In the side of a robot's hand, an intermediate gear links two others in a row. Design the fixed axle it runs on.

Heights count from the floor of the gear pocket. The aluminium wall below is 16 mm thick and has a reamed 12 mm hole. The gear's teeth stand from 2 to 12 mm. It turns on a ball bearing, 15 × 28 × 7 mm, set flush with the gear's top. The pocket's lid is 21 mm up.

A larger bearing, 58 mm outside, lies in its own bore with its centre 43.5 mm from the hole and its top 1 mm below the floor. Your part should also keep that bearing from working out, without clamping it.

Both neighbouring gears push the same way, together 1,430 N at peak. Grease all round. One per hand, so 1,500 a year.

The gear overhangs the wall, so the shank sees bending: 1,430 N × 7 mm on a 12 mm pin (170 mm³) makes 59 MPa. That is light work for 42CrMo4 bar, turned, with shank and journal ground.

The shank is 12.04 mm for a press fit and 15 mm long, ending 1 mm short of the wall's far side. A flange 34 mm across and 1.5 mm thick lands on the pocket floor and sets the height. It reaches 2.5 mm over the large bearing's outer ring (29 + 17 − 43.5), which keeps that bearing in with 1 mm of float. It also stays 0.5 mm below the gear.

Above it, a 19 mm shoulder carries the inner ring from 5 mm up, on a 15 mm journal. The journal stops 0.3 mm below the bearing's top, so a washer and an M5 screw in the tapped end clamp the ring.

The part in CadQuery (millimetres):

```python
"""Idler pin, upright along z; the floor of the gear pocket lies at z = 64."""

import math
import cadquery as cq

PITCH = {5: 0.8}
DRILL_POINT = 140
PIN_PRESS = 0.04

BEARINGS = {"6902": (15, 28, 7)}
WRIST_FACE = 10
IDLER_SHANK = 12
DRAW = 0.3  # a shaft ends so far inside its hub, so that the end screw clamps
CHEEK_INSIDE = 48
CHEEK_FLOOR = 64
CHEEK_GEAR_PLANE = 66
IDLER_FLANGE = {"d": 34, "thick": 1.5}  # it reaches over the support bearing's outer ring and keeps it in its bore


def cylinder(d, start, end):
    return cq.Workplane("XY", origin=(0, 0, start)).circle(d / 2).extrude(end - start)


def tap(size, top, depth):
    """The cutter for a thread and its core hole, downwards from top."""
    pitch = PITCH[size]
    core, end, floor = round(size - pitch, 1), top - depth, top - (depth + 2 * pitch)
    tip = floor - core / 2 / math.tan(math.radians(DRILL_POINT / 2))
    return (
        cq.Workplane("XZ")
        .polyline([(0, top + 1), (size / 2, top + 1), (size / 2, end), (core / 2, end), (core / 2, floor), (0, tip)])
        .close()
        .revolve(360, (0, 0, 0), (0, 1, 0))
    )


IDLER_BEARING = CHEEK_GEAR_PLANE + WRIST_FACE - BEARINGS["6902"][2]

chamfer = 0.5
flange_top = CHEEK_FLOOR + IDLER_FLANGE["thick"]
end = CHEEK_GEAR_PLANE + WRIST_FACE - DRAW

shank = cylinder(IDLER_SHANK + PIN_PRESS, CHEEK_INSIDE + 1, CHEEK_FLOOR).faces("<Z").edges().chamfer(chamfer)
flange = cylinder(IDLER_FLANGE["d"], CHEEK_FLOOR, flange_top).edges("%CIRCLE").chamfer(chamfer)
shoulder = cylinder(19, flange_top, IDLER_BEARING).faces(">Z").edges().chamfer(chamfer)
seat = cylinder(BEARINGS["6902"][0], IDLER_BEARING, end).faces(">Z").edges().chamfer(chamfer)

result = shank.union(flange).union(shoulder).union(seat).cut(tap(5, end, 12))
```
